Each of a drone's six legs needs an end piece that spreads it onto a foot.

Heights are from the lower end of the leg, a tube 32 mm outside and 27.2 mm inside. Below it comes a dished plate, 260 mm across, with a floor 4 mm thick that is flat over 236 mm. Four countersunk M4 x 10 screws come up through that floor on a 90 mm circle. One foot in six has a bonded rubber sole instead.

The worst landing puts an estimated 4 kN upward on the dish's rim, 130 mm from the leg's axis. Tell me if the piece will not take that. Mud and rain are normal. 180 a year.

It is a disc with a spigot, turned from 7075-T6, tapped in a jig and anodised.

The spigot is 26.9 mm in diameter and 60 mm long. It is bonded into the leg with 0.15 mm of glue all round, and the leg's end stands on the disc, so a level landing does not load the glue. The disc is 115 mm across, which leaves 10.5 mm of metal outside the screws. It is 10 mm thick, and beyond the 4 mm floor an M4 x 10 has 6 mm of thread in it. A 16 mm bore runs through.

The rim landing is met, and it sets the metal, the disc's thickness and the spigot's length. It bends the foot with 4 kN × 0.13 m = 520 N·m. If the hollow spigot carried this alone it would see 520,000 / 1672 mm³ = 311 MPa. That is over the 276 MPa at which 6061 yields, but 7075-T6 yields above 400 MPa even in thick bar. Beside the leg, 16 mm from its axis, and without help from the dish, 4 kN × 0.114 m = 456 N·m on a section 110 mm wide and 10 mm thick makes 456,000 / 1833 mm³ = 249 MPa. A disc 6 mm thick, enough for the screws, would see 456,000 / 660 mm³ = 691 MPa. If the glue carried the 520 N·m alone, it would see 520,000 / (π × 13.45² × 60) = 15.2 MPa in shear, and epoxy on aluminium is good for some 20 MPa. On a spigot 30 mm long it would see 30.5 MPa.

It is anodised because bare 7075 pits in mud and rain, and the spigot is then sanded so that the glue holds. All six legs get the same piece, so that the drone stands level.

The model, in OpenSCAD:

```openscad
// Foot flange. z = 0 is the underside of the disc; the leg's lower end stands at z = 10.

$fn = 192;
eps = 0.01;

GLUE_PLAY = 0.3;
LEG_D = 32;
LEG_WALL = 2.4;

// in 7075-T6, it bears a landing on the dish's rim
FOOT_D = 115;
FOOT_T = 10;
FOOT_SPIGOT = 60;
FOOT_BORE = 16;
FOOT_PCD = 90;

FOOT_PLUG_R = (LEG_D - GLUE_PLAY) / 2 - LEG_WALL;
FOOT_PROFILE = [
    [FOOT_BORE / 2, 0],
    [FOOT_D / 2, 0],
    [FOOT_D / 2, FOOT_T - 1],
    [FOOT_D / 2 - 1, FOOT_T],
    [FOOT_PLUG_R, FOOT_T],
    [FOOT_PLUG_R, FOOT_T + FOOT_SPIGOT - 1],
    [FOOT_PLUG_R - 1, FOOT_T + FOOT_SPIGOT],
    [FOOT_BORE / 2, FOOT_T + FOOT_SPIGOT]
];

module flange() {
    difference() {
        rotate_extrude() polygon(FOOT_PROFILE);
        for (a = [45 : 90 : 315])
            rotate([0, 0, a])
                translate([FOOT_PCD / 2, 0, -eps])
                    cylinder(r = 2, h = FOOT_T + 2 * eps);  // M4
    }
}

flange();
```
